Close the dry box of a robot fish's last tail servo, carry its output shaft, and link the box to the joint ahead. Datum: the shaft's axis, x toward the tail, z up from the box's rim.

- Box: O-ring in its rim; M2 x 8 screws at (-20, ±10.5) and (10.3, 0), with 5 mm of thread; 2 mm dowels at (10.3, ±3.6). Its plan, 35.5 x 27 mm, is the room you have.
- Shaft: bearing 8 x 12 x 3.5, its top at z 4.3, loaded downward by the shaft's shoulder, and sideways by up to 215 N; above it a lip seal 10 x 14 x 3.
- The tail's arm turns 30 degrees each way above the seal: underside at z 8.8, 10 mm wide, reaching x -6.
- The arm from ahead lies at z 18 and brings up to 3.0 N m: M3 screw at (-13, 0), and 4 mm dowels at (-16.5, ±5), standing 5 mm down.

The servo's heat should reach the water. Pool water, 4 m deep; 100 a year.

Aluminium holds a true bearing seat. It does little for the servo's heat: the servo's top, 23 x 12 mm, lies 1.4 mm under the lid, and that air passes only 0.026 × 0.023 × 0.012 / 0.0014 = 0.005 W/K. The heat leaves by the box's acetal walls instead: about 1680 mm² of them, 3.1 mm thick behind 0.1 mm of air, pass 0.00168 / (0.0001 / 0.026 + 0.0031 / 0.3) = 0.12 W/K. The lid is milled, then anodised against pool water.

The plate is 3 mm thick and follows the box's rim. A boss rises to z 8.0, 0.8 mm under the tail's arm. Its bore is stepped: a 10.6 mm lip, 0.8 mm thick, carries the bearing from below; a 12.01 mm seat lets the outer ring slide in, and bears 215 / (12 × 3.5) = 5 MPa; a 14 mm seat takes the lip seal, leaving 1 mm of wall.

In front a pad 16 mm wide climbs to z 18 for the arm from ahead. It starts at x -9; the tail arm's corners swing at 7.8 mm, so they pass with 1.2 mm.

One dowel sits in a round 4.02 mm hole, the other in a slot 0.3 mm longer that points at it. The dowels' distance may stray, yet the slot's flanks still take the torque: at most 300 N over 4 x 5 mm, 15 MPa.

The part in CadQuery (millimetres):

```python
"""Small servo lid."""

import math
import cadquery as cq

J2_X, J3_X = 466, 504  # the last two tail joints, measured from the fish's snout; this lid belongs to the last
BEARING_PLAY = 0.01
SEAL_RIB = 0.5
SEAL_SUNK = 0.2
LID_GROOVE_W = 1.5
SERVO_PLAY = 0.1
LID_DOWEL_D = 2
ARM_DOWEL_D, ARM_DOWEL_DEPTH = 4, 5
DOWEL_PLAY, REAM_STOCK, REAM_ROOM = 0.02, 0.2, 0.5
DOWEL_SLOT = 0.3  # a lid takes its first dowel in a slot, so much longer than wide, that points at the other's round hole: their distance may stray, and the flanks carry the torque
PAD_W = 16
PAD_CORNER = 3
PAD_TAP_DEPTH = 5.8
CASE = (23, 12, 24)
NOSE = 6
LAND = 0.8
RELIEF_R = 1.2
FRONT = -20.2
WAIST_R = 4.5
LID_T = 3
BOSS_R = 8
BEARING = (12, 3.5)
BEARING_Z = 0.8
LIP = 10.6
SEAL = (14, 3)
ARM_X = J2_X - J3_X
SCREWS = [(-20, 10.5), (-20, -10.5), (10.3, 0)]
LOBE_R = 3
NOSE_R = 2.2
DOWEL = (10.3, 3.6)
PAD = 18
PAD_DOWELS = [(-16.5, 5), (-16.5, -5)]
PAD_SCREW = (-13, 0)
SMALL_PAD_END = -9
COARSE = {2: 0.4, 2.5: 0.45, 3: 0.5, 4: 0.7}
SCREW_CLEARANCE = 2.4
LEAD_IN = 0.3


def belt(circles):
    """The outline that wraps the circles (x, y, radius) above the x axis, from +x to -x, and their mirror images; a negative radius is hollow."""
    circles = [*circles, *((x, -y, r) for x, y, r in circles[::-1] if y)]
    runs = []
    for (x0, y0, r0), (x1, y1, r1) in zip(circles, circles[1:] + circles[:1]):
        turn = math.atan2(y1 - y0, x1 - x0) - math.acos(min(max((r0 - r1) / math.hypot(x1 - x0, y1 - y0), -1), 1))
        normal = cq.Vector(math.cos(turn), math.sin(turn))
        heading = cq.Vector(-normal.y, normal.x)
        runs.append((cq.Vector(x0, y0) + normal * r0, cq.Vector(x1, y1) + normal * r1, heading))
    edges = []
    at = runs[0][0]
    for (_, end, heading), (following, _, _), (_, _, radius) in zip(runs, runs[1:] + runs[:1], circles[1:] + circles[:1]):
        if (end - at).Length > 1e-3:
            edges.append(cq.Edge.makeLine(at, end))
            at = end
        if radius:
            edges.append(cq.Edge.makeTangentArc(at, heading, following))
            at = following
    return cq.Wire.assembleEdges(edges)


def blend(circle, half_width, radius, way):
    """The hollow circle between a round lobe and a flank at half_width, on the lobe's +x (way 1) or -x side."""
    x, y, r = circle
    return x + way * math.sqrt((r + radius) ** 2 - (half_width + radius - y) ** 2), half_width + radius, -radius


def pod_outline():
    """A servo box from above, about its joint's axis: slim at the waist, where the next shell swings past."""
    middle = NOSE - CASE[0] / 2
    length, width = CASE[0] + 2 * SERVO_PLAY, CASE[1] + 2 * SERVO_PLAY
    rim = 2 * LAND + LID_GROOVE_W
    lobe = (*SCREWS[0], LOBE_R)
    relief = (middle + length / 2 - RELIEF_R, width / 2 - RELIEF_R, rim + RELIEF_R)
    hollow_front = (ARM_X, 0, ARM_X - FRONT)  # turns round the large box ahead
    return belt([(*DOWEL, NOSE_R), relief, blend(lobe, width / 2 + rim, WAIST_R, 1), lobe, hollow_front])


def turned(profile):
    """A solid of revolution about the z axis, from its (radius, z) profile."""
    return cq.Workplane("XZ").polyline(profile).close().revolve(360, (0, 0, 0), (0, 1, 0))


def tapped(d, depth):
    """A blind tapped hole, from z = 0 down: the thread at its major diameter, then the drill's run-out and point."""
    core, full = (d - COARSE[d]) / 2, depth + 2 * COARSE[d]
    return turned([(0, 0), (d / 2, 0), (d / 2, -depth), (core, -depth), (core, -full), (0, -full - core * math.tan(math.radians(20)))])


def reamed(d, depth):
    """A blind hole for a dowel that goes `depth` in, from z = 0 down: the reamed part, then the flat drill's run-out."""
    r, pilot, full = d / 2, (d - REAM_STOCK) / 2, depth + REAM_ROOM
    return turned([(0, 0), (r + LEAD_IN, 0), (r, -LEAD_IN), (r, -full), (pilot, -full), (pilot, -full - REAM_ROOM), (0, -full - REAM_ROOM)])


# Heights in the lid: the lip seal's step and the boss's top
seal_floor = BEARING_Z + BEARING[1] + SEAL_RIB
boss = seal_floor + SEAL[1] + SEAL_SUNK

# The pad and boss run out past the lid's front, and are trimmed to its outline
outline = pod_outline()
pad_front = FRONT - 4
plate = cq.Workplane("XY").newObject([outline]).toPending().extrude(LID_T)
ridge = (
    cq.Workplane("XY")
    .moveTo(0, -PAD_W / 2)
    .threePointArc((BOSS_R, 0), (0, PAD_W / 2))
    .lineTo(pad_front, PAD_W / 2)
    .lineTo(pad_front, -PAD_W / 2)
    .close()
    .extrude(boss)
)
crown = (
    cq.Workplane("XY", origin=(pad_front, 0, 0))
    .box(SMALL_PAD_END - pad_front, PAD_W, PAD, centered=(False, True, False))
    .edges("|Z and >X")
    .fillet(PAD_CORNER)
)
envelope = cq.Workplane("XY").newObject([outline]).toPending().extrude(PAD)
lid = plate.union(ridge).union(crown).intersect(envelope)

# Lip, bearing and seal seats, with their lead-ins
lip_r, bearing_r, seal_r = LIP / 2, (BEARING[0] + BEARING_PLAY) / 2, SEAL[0] / 2
lid = lid.cut(turned([
    (0, 0),
    (lip_r, 0),
    (lip_r, BEARING_Z),
    (bearing_r, BEARING_Z),
    (bearing_r, seal_floor - LEAD_IN),
    (bearing_r + LEAD_IN, seal_floor),
    (seal_r, seal_floor),
    (seal_r, boss - LEAD_IN),
    (seal_r + LEAD_IN, boss),
    (0, boss),
]))

# Screws and dowels that hold the lid
lid = lid.cut(cq.Workplane("XY").pushPoints(SCREWS).circle(SCREW_CLEARANCE / 2).extrude(LID_T))
lid = lid.cut(
    cq.Workplane("XY")
    .pushPoints([DOWEL, (DOWEL[0], -DOWEL[1])])
    .circle((LID_DOWEL_D + DOWEL_PLAY) / 2)
    .extrude(LID_T)
)

# The pad's tapped hole, dowel slot and dowel hole
lid = lid.cut(tapped(3, PAD_TAP_DEPTH).translate((*PAD_SCREW, PAD)))
slot_x, slot_y = PAD_DOWELS[0]
slot_w = ARM_DOWEL_D + DOWEL_PLAY
slot = (
    cq.Workplane("XY", origin=(slot_x, slot_y, PAD))
    .slot2D(slot_w + DOWEL_SLOT, slot_w, 90)
    .extrude(-ARM_DOWEL_DEPTH - REAM_ROOM)
)
reach = slot_w / 2 + DOWEL_SLOT
lid = (
    lid.cut(slot)
    .edges(cq.selectors.BoxSelector(
        (slot_x - reach, slot_y - reach, PAD - 0.1),
        (slot_x + reach, slot_y + reach, PAD + 0.1),
    ))
    .chamfer(LEAD_IN)
)
lid = lid.cut(reamed(ARM_DOWEL_D + DOWEL_PLAY, ARM_DOWEL_DEPTH).translate((*PAD_DOWELS[1], PAD)))

result = lid
```
